Design the foot that joins a slim upright shaft to a wide pole. Heights are from the seat ring in the pole.

- Shaft: 34.98 mm, threaded at its lower end for a 50 mm locknut that bears on the foot's underside at −36 mm. A parallel key, 5 mm wide and 25 long, is centred at −19 mm and stands 1.1 mm proud.
- Seat ring: 64 mm bore, six 6.6 mm holes on a 96 mm circle, with the shaft's key midway between two of them; screws from below. The pole's bore is 127 mm, and a weld bead of up to 5 mm lies in the corner over the ring's rim.
- A bearing's inner ring, 44 mm outside, stands on the foot at +16 mm. A plate turns at that height; a felt seal (82 × 70 mm, 4 mm when squeezed) fills the gap under it.
- Loads: 915 N m of tipping and 40 N m of twist.
- Indoors; 60 a year.

Everything here is round about one axis, so the foot is turned from S235, with a broached keyway and zinc plating.

The bore is 35.02 mm and 52 mm long, from the locknut to the bearing. The length carries the tipping load: 6 × 915,000 / (35 × 52²) gives 58 MPa at the bore's ends. Without the hub below the spigot only 22 mm would be left, and the pressure would pass 300 MPa.

The flange is 126 mm across and 12 mm thick. That leaves exactly 4 mm for the felt under the turning plate, while a 43 mm boss rises to +16 mm and touches only the bearing's inner ring. A 5 mm chamfer under the rim clears the weld bead. A spigot of 63.5 mm, 6 mm deep, centres the foot in the ring, and six M6 threads go right through the flange.

The key bears the twist: 40 N m at 17.5 mm is 2.3 kN, or about 100 MPa on its side.

The part in CadQuery (millimetres):

```python
"""Core adapter."""

import cadquery as cq

RING_BORE = 64
RING_TOP = 1931
RING_PCD = 96
LEVEL_0 = 1945
SLIDE_BORE = 35.02  # 35 H7, slides onto the shaft
LEAD = 0.5
CORE_LEAD = 1
PLATE_Z = 2
SPACER_D = 43
KEY_W = 5
KEY_PLAY = 0.05
KEYWAY_TOP = 18.7
ADAPTER_D = 126
ADAPTER_T = 12
ADAPTER_HUB_D = 50
ADAPTER_FOOT = 1895
ADAPTER_PILOT_D, ADAPTER_PILOT_L = RING_BORE - 0.5, 6  # centres the foot in the seat ring
WELD_ROOM = 5  # chamfer under the flange, over the seat ring's weld
ADAPTER_THREAD = 6  # M6, right through the flange


def bored(bore, z0, z1, lead=LEAD):
    """The inner side of a turned profile, from its top down, with a lead-in at each end."""
    return [(bore / 2 + lead, z1), (bore / 2, z1 - lead), (bore / 2, z0 + lead), (bore / 2 + lead, z0)]


foot, top = ADAPTER_FOOT - RING_TOP, LEVEL_0 + PLATE_Z - RING_TOP
hub, pilot, rim = ADAPTER_HUB_D / 2, ADAPTER_PILOT_D / 2, ADAPTER_D / 2

adapter_profile = [
    (hub - LEAD, foot),
    (hub, foot + LEAD),
    (hub, -ADAPTER_PILOT_L),
    (pilot - CORE_LEAD, -ADAPTER_PILOT_L),
    (pilot, CORE_LEAD - ADAPTER_PILOT_L),
    (pilot, 0),
    (rim - WELD_ROOM, 0),
    (rim, WELD_ROOM),
    (rim, ADAPTER_T),
    (SPACER_D / 2, ADAPTER_T),
    (SPACER_D / 2, top),
    *bored(SLIDE_BORE, foot, top),
]

keyway = (
    cq.Workplane("XY", origin=(0, 0, foot))
    .box(KEYWAY_TOP, KEY_W + KEY_PLAY, top - foot, centered=(False, True, False))
)

adapter_holes = (
    cq.Workplane("XY")
    .polarArray(RING_PCD / 2, 30, 360, 6)
    .circle(ADAPTER_THREAD / 2)
    .extrude(ADAPTER_T)
)

result = (
    cq.Workplane("XZ")
    .polyline(adapter_profile)
    .close()
    .revolve(360, (0, 0, 0), (0, 1, 0))
    .cut(keyway)
    .cut(adapter_holes)
)
```
